The control cabinet of a sewing machine hangs under the table from its roof. Its underside is still open and needs a floor.

- The cabinet's wall is a U of 1.5 mm steel sheet, 667 mm long and 129 mm deep outside. Its two rear corners have an outside radius of 3 mm.
- A flat door frame closes the U's open long side and reaches 2 mm below the wall's lower edge.
- All electrical units hang on a plate at the back, and cables enter through the walls. The floor carries only what is dropped on it.
- Lint and fingers must stay out. Cooling air has its own openings in the walls.
- The cabinet is coated as one piece after it is put together.
- 200 a year.

The floor only has to close an opening, so it is a flat plate of DC01, laser cut, with no bends and no holes. It measures 667 x 129 mm, the same as the wall's outside, and lies under the wall's lower edge. The joint is then open to the torch from outside, and short TIG stitches hold it.

The plate is 2 mm thick, which fills the height that the door frame reaches below the wall, so the undersides end level. The two rear corners have the wall's 3 mm radius and leave no sharp tips. The front corners stay square, because they butt against the door frame. Powder coating follows on the welded cabinet.

CAD program (build123d, mm):

```python
"""Cabinet floor."""

from build123d import *

TUBE = 50
STAND_TOP = -155
CABINET_X = (-382, -251)
CABINET_Y = (-120, 547)
CABINET_Z = (-632, STAND_TOP - TUBE)
RIGHT = (1, 0, 0)
BACK = (0, 1, 0)
UP = (0, 0, 1)


def across(axis, at):
    """The sketch plane across an axis; its coordinates are Y, Z for "X", X, Z for "Y" and X, Y for "Z"."""
    return {"X": Plane.YZ.offset(at), "Y": Plane.XZ.offset(-at), "Z": Plane.XY.offset(at)}[axis]


def outline(*corners):
    """A polygon; a corner's third number is its radius."""
    area = sum(a[0] * b[1] - b[0] * a[1] for a, b in zip(corners, corners[1:] + corners[:1]))
    with BuildSketch() as sketch:
        Polygon(*[corner[:2] for corner in corners[::1 if area > 0 else -1]], align=None)
        for u, v, *radius in corners:
            if radius and radius[0]:
                fillet(sketch.vertices().sort_by_distance((u, v, 0))[0], radius[0])
    return sketch.sketch


def prism(axis, sketch, span, mode=Mode.ADD, taper=0):
    """Extrudes a sketch along an axis, from the first value of span to the second."""
    plane, way = across(axis, span[0]), Vector({"X": RIGHT, "Y": BACK, "Z": UP}[axis]) * (1 if span[1] > span[0] else -1)
    for face in (plane * sketch).faces():
        extrude(face if face.normal_at().dot(way) > 0 else -face, abs(span[1] - span[0]), way, taper=taper, mode=mode)


def cabinet_lid(zs):
    (near, far), (front, rear) = (CABINET_X[0] + 2, CABINET_X[1]), CABINET_Y
    prism("Z", outline((near, front), (far, front, 3), (far, rear, 3), (near, rear)), zs)


with BuildPart() as floor:
    cabinet_lid((CABINET_Z[0], CABINET_Z[0] + 2))

result = floor.part
```
